This part joins a CAT40 spindle to an ER32 collet and its clamping nut; positions run forward from the gauge line, in mm. It needs a 7:24 cone, 44.45 across at 0, ending at −68.25 with a 5/8-11 stud thread (28.4 deep or more, pilot 16.28 to 16.66 by 4.78); a 63.5 flange from 3.18 to 19.05 with a 60° groove at 11.1, 72.72 over 7.145 pins, and opposite key slots 16.38 wide, floors 25.02 and 22.61 from the axis, +0/−0.38; at most 44.45 across from 21 to 35; and at 60 a 32 socket mouth, 8° a side, free for 34, inside an M40 × 1.5 thread used back to 43.5. Coolant and an M16 stop screw share the core, 2 kN acts sideways at 73, the collet thrusts 21 kN, and all 10,000 a year must balance at 8,000 rpm untrimmed.

Bar for the 63.5 mm flange would weigh about 3.5 kg for a body near 1 kg, so at 10,000 a year I forge it in 42CrMo4, then turn, mill, harden to about 50 HRC and grind.

Grinding shapes the details. A 43.4 mm relief lets the wheel leave the cone before the flange, and a 23 mm chamber, to 40 mm deep, does so behind the socket. The nose thread ends at 42.5, 1 mm past the nut's reach.

The neck is 44 mm, so even the lowest slot floor, 22.23 mm from the axis, clears it by 0.23 mm. The deeper slot removes 118 g·mm more than the other; a stepped pocket in the shallow slot, 14 then 9.5 mm across, takes about as much from the opposite side.

A 13.5 mm passage, the stud's tap drill, links the stud thread to the M16 thread. The nose wall is about 3.2 mm at the thread root, where collet thrust makes roughly 140 MPa of hoop stress. Floor fillets of 0.76 mm guard against quench cracks.

CAD program (CadQuery, mm):

```python
"""Body."""

import cadquery as cq
from math import radians, sin, sqrt, tan

FLOOR_FILLET = 0.76  # round the floors of all slots and pockets, against quench cracks
GAUGE_D, TAPER, SHANK_L = 44.45, 7 / 24, 68.25
TAIL_D, TAIL_CHAMFER_L = 23.5, 1
TAPER_END = 0.7  # the cone runs on past the gauge line
RELIEF_D, RELIEF_START, RELIEF_FILLET = 43.4, 1.8, 0.8  # run-out for the grinding wheel
FLANGE_D, FLANGE_BACK, FLANGE_FRONT, RIM_CHAMFER = 63.5, 3.18, 19.05, 0.5
GROOVE_Z = (FLANGE_BACK + FLANGE_FRONT) / 2
GROOVE_ANGLE, ROOT_D, ROOT_W = 30, 56.36, 3.75
PIN_D, OVER_PINS = 7.145, 72.72  # the V groove is gauged over two pins
KEY_SLOT_W, KEY_SLOT_CHAMFER = 16.38, 0.8
SHALLOW_FLOOR, DEEP_FLOOR = 24.85, 22.4  # from the axis, midway in the standard's 25.02 and 22.61, +0/-0.38
POCKET_D, POCKET_DEPTH, WELL_D, WELL_DEPTH = 14, 3.1, 9.5, 6  # the stepped pocket balances the deeper slot
WELL_CHAMFER = 0.4
NECK_D, NECK_END, NECK_FILLET, NECK_CHAMFER = 44, 40.5, 1.5, 0.8  # a little under the standard's 44.45
ENTRY_D, ENTRY_ANGLE, PILOT_D, PILOT_DEPTH = 17.5, 30, 16.3, 4.78  # ground true to the shank
STUD_D = 5 / 8 * 25.4
STUD_DEPTH = 32
PASSAGE_D = 13.5  # coolant passage, the stud's tap drill
NOSE_END, NOSE_FACE_D, NOSE_CHAMFER_L, NOSE_FILLET = 60, 36.6, 1.2, 0.8
THREAD_D = 40
SOCKET_D, SOCKET_ANGLE, MOUTH_CHAMFER = 32, 8, 0.6
CHAMBER_D, CHAMBER_DEPTH = 23, 40  # room for long shanks behind the collet
STOP_D, STOP_PITCH, STOP_DEPTH = 16, 2, 62  # M16 for an optional length stop screw
STOP_DRILL_DEPTH, DRILL_POINT = 70, 140


def slope(angle):
    return tan(radians(angle))


def shank_r(z):
    return (GAUGE_D + TAPER * z) / 2


def groove_half_width(r):
    apex = (OVER_PINS - PIN_D) / 2 - PIN_D / 2 / sin(radians(GROOVE_ANGLE))
    return (r - apex) * slope(GROOVE_ANGLE)


def drill_cone(d, pilot_d):
    """Length of the step that a drill's point leaves in a smaller hole."""
    return (d - pilot_d) / 2 / slope(DRILL_POINT / 2)


GROOVE_W = 2 * groove_half_width(FLANGE_D / 2)
FLANK_FOOT_D = FLANGE_D - (GROOVE_W - ROOT_W) / slope(GROOVE_ANGLE)
KEY_LIP_TOP = sqrt(FLANGE_D**2 - (KEY_SLOT_W + 2 * KEY_SLOT_CHAMFER) ** 2) / 2
KEY_WALL_TOP = KEY_LIP_TOP - KEY_SLOT_CHAMFER
SOCKET_DEPTH = (SOCKET_D - CHAMBER_D) / 2 / slope(SOCKET_ANGLE)
STOP_CORE_D = STOP_D - STOP_PITCH

tail, rim, neck, nose = -SHANK_L, FLANGE_D / 2, NECK_D / 2, THREAD_D / 2

# Shank, flange, neck and nose
body = (
    cq.Workplane("XZ")
    .moveTo(0, tail)
    .lineTo(TAIL_D / 2, tail)
    .lineTo(shank_r(tail + TAIL_CHAMFER_L), tail + TAIL_CHAMFER_L)
    .lineTo(shank_r(TAPER_END), TAPER_END)
    .lineTo(RELIEF_D / 2, RELIEF_START)
    .lineTo(RELIEF_D / 2, FLANGE_BACK - RELIEF_FILLET)
    .tangentArcPoint((RELIEF_FILLET, RELIEF_FILLET))
    .lineTo(rim - RIM_CHAMFER, FLANGE_BACK)
    .lineTo(rim, FLANGE_BACK + RIM_CHAMFER)
    .lineTo(rim, FLANGE_FRONT - RIM_CHAMFER)
    .lineTo(rim - RIM_CHAMFER, FLANGE_FRONT)
    .lineTo(neck + NECK_FILLET, FLANGE_FRONT)
    .tangentArcPoint((-NECK_FILLET, NECK_FILLET))
    .lineTo(neck, NECK_END - NECK_CHAMFER)
    .lineTo(neck - NECK_CHAMFER, NECK_END)
    .lineTo(nose + NOSE_FILLET, NECK_END)
    .tangentArcPoint((-NOSE_FILLET, NOSE_FILLET))
    .lineTo(nose, NOSE_END - NOSE_CHAMFER_L)
    .lineTo(NOSE_FACE_D / 2, NOSE_END)
    .lineTo(0, NOSE_END)
    .close()
    .revolve(360, (0, 0), (0, 1))
)

# V groove for the tool changer, with a square root
groove = (
    cq.Workplane("XZ", origin=(0, 0, GROOVE_Z))
    .polyline([
        (ROOT_D / 2, -ROOT_W / 2), (FLANK_FOOT_D / 2, -ROOT_W / 2), (rim, -GROOVE_W / 2),
        (rim, GROOVE_W / 2), (FLANK_FOOT_D / 2, ROOT_W / 2), (ROOT_D / 2, ROOT_W / 2),
    ])
    .close()
    .revolve(360, (0, 0), (0, 1))
)
body = body.cut(groove)

# Stud seat, countersunk thread and coolant passage
body = (
    body.faces("<Z").workplane()
    .cboreHole(PASSAGE_D, STUD_D, STUD_DEPTH)
    .faces("<Z").workplane()
    .cskHole(PILOT_D, ENTRY_D, 2 * ENTRY_ANGLE, PILOT_DEPTH)
    .faces("<Z").workplane(offset=-PILOT_DEPTH)
    .cskHole(PASSAGE_D, PILOT_D, 2 * ENTRY_ANGLE, PILOT_DEPTH)
)

# Collet socket, chamber and stop screw thread
socket = (
    cq.Workplane("XZ", origin=(0, 0, NOSE_END))
    .polyline([
        (0, 0), (0, -STOP_DRILL_DEPTH - drill_cone(STOP_CORE_D, 0)), (STOP_CORE_D / 2, -STOP_DRILL_DEPTH),
        (STOP_CORE_D / 2, -STOP_DEPTH), (STOP_D / 2, -STOP_DEPTH),
        (STOP_D / 2, -CHAMBER_DEPTH - drill_cone(CHAMBER_D, STOP_D)), (CHAMBER_D / 2, -CHAMBER_DEPTH),
        (CHAMBER_D / 2, -SOCKET_DEPTH), (SOCKET_D / 2 - MOUTH_CHAMFER * slope(SOCKET_ANGLE), -MOUTH_CHAMFER),
        (SOCKET_D / 2 + MOUTH_CHAMFER, 0),
    ])
    .close()
    .revolve(360, (0, 0), (0, 1))
)
body = body.cut(socket)

# Drive slots, with round corners and chamfered lips
half, flare = KEY_SLOT_W / 2, rim - KEY_WALL_TOP
for floor, angle in ((SHALLOW_FLOOR, 0), (DEEP_FLOOR, 180)):
    slot = (
        cq.Workplane("XY")
        .moveTo(-half - flare, rim)
        .lineTo(-half, KEY_WALL_TOP)
        .lineTo(-half, floor + FLOOR_FILLET)
        .tangentArcPoint((FLOOR_FILLET, -FLOOR_FILLET))
        .lineTo(half - FLOOR_FILLET, floor)
        .tangentArcPoint((FLOOR_FILLET, FLOOR_FILLET))
        .lineTo(half, KEY_WALL_TOP)
        .lineTo(half + flare, rim)
        .close()
        .extrude(NECK_END)
        .rotate((0, 0, 0), (0, 0, 1), angle)
    )
    body = body.cut(slot)

# Stepped pocket in the shallow slot
pocket_floor, well_floor = SHALLOW_FLOOR - POCKET_DEPTH, SHALLOW_FLOOR - WELL_DEPTH
pocket = (
    cq.Workplane("XY", origin=(0, 0, GROOVE_Z))
    .moveTo(0, SHALLOW_FLOOR)
    .lineTo(POCKET_D / 2, SHALLOW_FLOOR)
    .lineTo(POCKET_D / 2, pocket_floor + FLOOR_FILLET)
    .tangentArcPoint((-FLOOR_FILLET, -FLOOR_FILLET))
    .lineTo(WELL_D / 2 + WELL_CHAMFER, pocket_floor)
    .lineTo(WELL_D / 2, pocket_floor - WELL_CHAMFER)
    .lineTo(WELL_D / 2, well_floor + FLOOR_FILLET)
    .tangentArcPoint((-FLOOR_FILLET, -FLOOR_FILLET))
    .lineTo(0, well_floor)
    .close()
    .revolve(360, (0, 0), (0, 1))
)
body = body.cut(pocket)

result = body
```
